The door of a small stainless box on a robot arm is held by a press latch, whose hook needs something fixed to catch on. Seen from outside, with the latch's centre on the door's outer face as datum: the hook's shank ends 6 mm to the left, and its 6 mm high barb points right for 3 mm, 13.8 mm behind the face. The only fixed support is a 10 mm square stainless bar, 31 to 41 mm above the datum, whose rear face is 11.5 mm deep. Between them, 1 mm right and 22 mm up, sits a 12 mm lock, whose 10 mm wide cam swings from upright to the left. The door pulls with up to 20 N as the arm moves. Annual quantity is 1,000.

A straight strip from bar to hook would run into the lock, so the piece is a flat L. Its leg hangs from the bar on the right, 12 to 26 mm from the datum, and passes the lock with 5 mm to spare. The foot then runs left beneath the lock to the hook.

The foot ends 5.7 mm left of the datum. That leaves 0.3 mm beside the hook's shank and puts 2.7 mm of metal in front of the barb. Between the bar's rear face and the barb there are 2.3 mm, so 2 mm sheet lies flat on the bar and leaves 0.3 mm for the hook to drop in.

With 20 N at the hook, 31 mm below the bar, a leg 14 x 2 mm bends at about 66 MPa. The hook also pulls 23.4 mm to the left of the leg's middle, which twists the leg with about 28 MPa of shear. Together they come to about 82 MPa, which 304 stands easily. The leg overlaps the bar by 7.5 mm, enough for tack welds to the same kind of steel. Laser cutting gives the whole shape with no folds, and all corners have a 2 mm radius.

The part in build123d (millimetres):

```python
"""Latch keeper. Hangs from the bar behind the door, and reaches back under the lock to the latch's hook.

Seen from outside, x runs right and y up from the latch's centre. z points outward from the keeper's rear face, which lies 13.5 mm behind the door's outer face.
"""

from build123d import *

BOX_HALF = 72
BOX_Z = (123, 222)
BOX_T = 1.5
BAR = 10
BAR_SPOTS = [(side * y, z) for y, z in ((35, BOX_Z[0] + BOX_T + BAR / 2), (BOX_HALF - BOX_T - BAR / 2, BOX_Z[1] - 12)) for side in (1, -1)]
LATCH_AT = (-63, 174)
PADDLE_X = (-10, 24)
HOOK = (4, 6)
HOOK_PLAY = 0.3
KEEPER_X, KEEPER_W, KEEPER_T = 12, 14, 2

edge, top, half = PADDLE_X[0] + HOOK[0] + HOOK_PLAY, BAR_SPOTS[-1][1] + BAR / 4 - LATCH_AT[1], KEEPER_W / 2
with BuildPart() as keeper:
    with BuildSketch() as plan:
        Polygon((edge, -half), (KEEPER_X + KEEPER_W, -half), (KEEPER_X + KEEPER_W, top), (KEEPER_X, top), (KEEPER_X, half), (edge, half), align=None)
        fillet(plan.vertices(), KEEPER_T)
    extrude(amount=KEEPER_T)

result = keeper.part
```
